The end cover of a gauge head's electronics, removed for service and otherwise left on while two settings are trimmed. Heights are from its rim.

- The housing below is 38.6 mm across at the joint. Its locating ring, 34.7 mm outside, rises 3 mm. At the lead the ring is broken for 20 mm, and a tongue 7.7 mm wide rises 3.35 mm in line with the outer wall, hollowed to take the grommet.
- A threaded M3 pillar stands on the axis, its top at 20 mm. The screw's head is 5.6 × 2.4 mm over a 0.5 mm spring washer, and must not stick out.
- A round board, 32 mm across, lies at 15 to 16.6 mm.
- Two trimmers sit 11 mm either side of the axis, tops at 21.3 mm. A screwdriver must reach both, and users must be able to tell them apart without a label.
- The lead leaves sideways at 6 mm, square to the trimmers' line, in a grommet for an 8 mm hole. Seen from above with the lead pointing away, the trimmer that is set first is on the left.
- Total height 30 mm at most; rooms up to 50 °C; 2,000 a year.

One screw on the axis is all the pillar offers, so the cap is a plain cup with a central boss. Moulded in ABS, it parts at the rim, and the core's pins form the holes.

The wall is 1.8 mm and the outside narrows from 38.6 to 35.8 mm over a height of 25.5 mm. That releases it from the mould and still clears the board's edge by about 0.5 mm.

The boss rests on the pillar at 20 mm. Above it a well 3.5 mm deep takes the washer and head, 2.9 mm together, and leaves a 2 mm floor under the screw.

Two 6 mm holes, 22 mm apart, lie over the trimmers. One sunk tick beside the first and two beside the second tell them apart; at 0.4 mm deep they can't peel off as a label would.

A notch 8 mm wide, open at the rim, lets the cap drop over the grommet with the lead already soldered. The housing's tongue closes it below the grommet and keeps the cap from turning.

The part in OpenSCAD (millimetres):

```openscad
// Cap.

$fn = 96;

EDGE = 0.3;
WAIST_D = 39.5;
JOINT_D = 38.6;
COLLAR_L = 32;
END_D = 35.8;
CAP_L = 25.5;
TRIM_HOLE = 6;
TRIM_R = 11;
// one tick marks the atmosphere trimmer, which is set first, and two the vacuum trimmer
TICK = [1, 4];
TICK_DEEP = 0.4;
TICK_PITCH = 2.2;
TICK_Y = 6.5;
WALL = 1.8;
DRAFT = 0.6;
FIT = 0.3;
WELL_D = 8.5;
WELL_DEEP = 3.5;
M3_HOLE = 3.4;
PILLAR_L = 20;
LEAD_AT = 38;
NOTCH_W = 8;
SLOPE = tan(DRAFT);
CAP_OUTSIDE = [
    [JOINT_D / 2, 0], [END_D / 2, CAP_L - EDGE], [END_D / 2 - EDGE, CAP_L],
    [WELL_D / 2 + FIT, CAP_L], [WELL_D / 2, CAP_L - WELL_DEEP]
];

roof = CAP_L - WALL;
well = WELL_D / 2 + WALL;
notch = LEAD_AT - COLLAR_L;
eps = 0.01;

// inside of the cap, with its corners at the roof rounded;
// it runs on below the rim along the slope of the wall
module cavity() {
    lean = (JOINT_D - END_D) / 2 / roof;
    offset(r = WALL / 3) offset(delta = -WALL / 3)
        polygon([
            [0, -WALL], [0, PILLAR_L], [well, PILLAR_L], [well + FIT, roof],
            [END_D / 2 - WALL, roof], [JOINT_D / 2 - WALL + lean * WALL, -WALL]
        ]);
}

module shell() {
    rotate_extrude()
        difference() {
            polygon(concat(CAP_OUTSIDE, [[M3_HOLE / 2, CAP_L - WELL_DEEP], [M3_HOLE / 2, 0]]));
            cavity();
        }
}

module ticks() {
    for (count = [1, 2], i = [0 : count - 1])
        translate([
            (2 * count - 3) * TRIM_R + (i - (count - 1) / 2) * TICK_PITCH - TICK[0] / 2,
            TICK_Y - TICK[1] / 2,
            CAP_L - TICK_DEEP
        ])
            cube([TICK[0], TICK[1], TICK_DEEP + eps]);
}

// notch for the grommet
module grommet_notch() {
    foot = NOTCH_W / 2 + notch * SLOPE;
    translate([0, WAIST_D, 0]) rotate([90, 0, 0])
        linear_extrude(WAIST_D) {
            polygon([
                [-foot, -eps], [foot, -eps], [foot, 0],
                [NOTCH_W / 2, notch], [-NOTCH_W / 2, notch], [-foot, 0]
            ]);
            translate([0, notch]) circle(d = NOTCH_W);
        }
}

difference() {
    shell();
    for (x = [-TRIM_R, TRIM_R])
        translate([x, 0, CAP_L - 2 * WALL])
            cylinder(d = TRIM_HOLE, h = 2 * WALL + eps);
    ticks();
    grommet_notch();
}
```
